First gear of a small greased gearbox that drives a wheel or a brush in a floor-cleaning robot. Distances are from the motor's mounting face.

- Motor shaft: 2 mm, knurled, ending at 8 mm.
- Mating gear: 48 teeth, module 0.5, pressure angle 20°, profile shift -0.3, its face from 3 to 6 mm, with 0.2 mm of end play each way. Its axis is 15 mm away.
- Reduction: 4 to 1.
- The gearbox floor ends at 2 mm.
- Torque 2.5 mN m in steady running, 5.4 mN m at most; speed up to 10,000 rpm.
- It must stay on the shaft without a separate fastener.
- 400,000 a year.

A 4 to 1 step against 48 teeth fixes 12 teeth. Cut plainly, so few would be undercut, so the profile is shifted outward by 0.3 module, which also matches the mating gear. I shorten the addendum to 0.9 module: the tooth tips are then 0.25 mm wide instead of 0.17 mm and fill better.

The load is small: 5.4 mN m at a 3 mm radius is 1.8 N. Moulded PA6 carries that and runs quietly in grease.

The bore is 1.94 mm, a press fit on the 2 mm knurled shaft. About 1.55 mm of material between bore and tooth roots takes the strain. A chamfer at one end starts the shaft.

The pinion is 4 mm long. Pressed on from 2.5 to 6.5 mm, it covers the mating face throughout its end play and clears the floor.

CAD program (build123d, mm):

```python
"""Motor pinion. Origin on its chamfered end, 2.5 mm from the motor's mounting face; z runs away from the motor."""

import functools
import math
from build123d import *

MODULE = 0.5
PINION_TEETH = 12
SHIFT = 0.3
BACKLASH = 0.08
CLUSTER_WHEEL = 3
MOTOR_SHAFT = 2


def gear_plan(teeth, shift, phase=0, addendum=1):
    """Involute teeth of 20 degrees."""
    pitch_r, pressure = MODULE * teeth / 2, math.radians(20)
    base, root, tip = pitch_r * math.cos(pressure), pitch_r + MODULE * (shift - 1.25), pitch_r + MODULE * (shift + addendum)
    thickness = MODULE * (math.pi / 2 + 2 * shift * math.tan(pressure)) - BACKLASH / 2

    def flank(r, tooth, way):
        roll = math.acos(min(base / r, 1))
        half = thickness / 2 / pitch_r + math.tan(pressure) - pressure - math.tan(roll) + roll
        angle = math.radians(phase + 360 * tooth / teeth) + way * half
        return r * math.cos(angle), r * math.sin(angle)

    start = base if base - root > 0.1 else root
    with BuildSketch() as plan:
        with BuildLine():
            for k in range(teeth):
                for way in (-1, 1):
                    ThreePointArc(flank(start, k, way), flank((start + tip) / 2, k, way), flank(tip, k, way))
                    if start > root:
                        Line(flank(root, k, way), flank(start, k, way))
                Line(flank(tip, k, -1), flank(tip, k, 1))
                Line(flank(root, k, 1), flank(root, k + 1, -1))
        make_face()
    return plan.sketch


@functools.cache
def pinion_plan():
    return gear_plan(PINION_TEETH, SHIFT, addendum=0.9)


def lead_in(x, y, d, z, way, size=0.3):
    """The chamfer at the mouth of a bore of d that opens toward way."""
    return Solid.make_cone(d / 2 + size, d / 2 - 0.1, size + 0.1, Plane((x, y, z), z_dir=(0, 0, -way)))


with BuildPart() as pinion:
    extrude(pinion_plan(), CLUSTER_WHEEL + 1, dir=(0, 0, 1))
    Cylinder((MOTOR_SHAFT - 0.06) / 2, 20, mode=Mode.SUBTRACT)
    add(lead_in(0, 0, MOTOR_SHAFT - 0.06, 0, -1), mode=Mode.SUBTRACT)

result = pinion.part
```
